Two M8 screws, 30 mm apart, pull a beam up against a 20 mm plate of aluminium 6061-T6. Each is tightened to about 17 kN. Their 13 mm heads would press into the aluminium around its 9 mm holes, and this part must prevent that.

- It lies on top of the plate, under the heads.
- Room, from the midpoint between the screws: 85 mm each way along the beam and 20 mm each way across it.
- The screws are 35 mm long. Their nuts' threads end 10.8 mm under the plate, and the beam's slot ends at 12.2 mm.
- The gripper is washed down.
- Four such joints per gripper, 1,000 grippers a year.

Bare, each head would press with 17 kN on 69 mm², about 246 MPa, which is close to what the aluminium bears. A steel strip under the heads spreads that.

At 4 mm thickness the force widens from 13 to about 21 mm across. The aluminium then sees 17 kN on 283 mm², or 60 MPa. The screws then end 11 mm under the plate, right through their nuts and clear of the slot's floor.

One piece serves both screws, so there are no loose washers to place. It is 110 × 30 mm with 3 mm corners, and has two 9 mm holes 30 mm apart.

DC01 sheet is normally rolled only up to 3 mm, so the strip is made of 4 mm S235. That also gives more margin under the heads, which press on the strip itself with the same 246 MPa. S235 bears about 490 MPa there, some 2.1 times its yield strength of 235 MPa. DC01 may yield at 140 MPa, and at the same ratio would bear only about 290 MPa. The strip is laser-cut flat, tumbled to break its edges, and zinc-plated, like its screws. If it were only blackened, it would rust when the gripper is washed down. It has no top, bottom, left or right, so it can't be fitted wrongly.

The part in build123d (millimetres):

```python
"""Clamp plate."""

import math
from build123d import *

CLEAR = {3: 3.4, 4: 4.5, 5: 5.5, 6: 6.6, 8: 9, 10: 11, 12: 13.5, 16: 17.5, 24: 26}
X = Vector(1, 0, 0)


def outline(*points):
    """A face through corners (u, v) or, rounded, (u, v, radius)."""
    if sum(a[0] * b[1] - a[1] * b[0] for a, b in zip(points, points[1:] + points[:1])) < 0:
        points = points[::-1]
    spots, runs = [Vector(p[0], p[1]) for p in points], []
    for k, (here, point) in enumerate(zip(spots, points)):
        if len(point) < 3:
            runs.append([here])
            continue
        back, on = (spots[k - 1] - here).normalized(), (spots[(k + 1) % len(spots)] - here).normalized()
        half = math.acos(back.dot(on)) / 2
        leg = point[2] / math.tan(half)
        runs.append([here + back * leg, here + (back + on).normalized() * point[2] * (1 / math.sin(half) - 1), here + on * leg])
    edges = [Edge.make_three_point_arc(*run) for run in runs if len(run) == 3]
    edges += [Edge.make_line(a[-1], b[0]) for a, b in zip(runs, runs[1:] + runs[:1]) if (a[-1] - b[0]).length > 1e-6]
    return Face(Wire(edges))


def oblong(u, v, length, width, radius, angle=0):
    return Pos(u, v) * Rot(0, 0, angle) * outline(*[(a * length / 2, b * width / 2, radius) for a, b in ((1, 1), (-1, 1), (-1, -1), (1, -1))])


def pierced(face, *holes):
    """A flat blank with round holes, each kind as (points, diameter)."""
    with BuildSketch() as sketch:
        add(face)
        for points, d in holes:
            with Locations(*[tuple(p)[:2] for p in points]):
                Circle(d / 2, mode=Mode.SUBTRACT)
    return sketch.face()


NUT_PITCH = 30
CLAMP_PLATE = (110, 30)
CLAMP_PLATE_T = 4  # of S235, zinc-plated
PAIR = [X * (s * NUT_PITCH / 2) for s in (1, -1)]


def clamp_plate_blank():
    return pierced(oblong(0, 0, *CLAMP_PLATE, 3), (PAIR, CLEAR[8]))


face = clamp_plate_blank()
thickness = CLAMP_PLATE_T
low = 0

with BuildPart() as part:
    with BuildSketch(Plane.XY.offset(low)):
        add(face)
    extrude(amount=thickness)

result = part.part
```
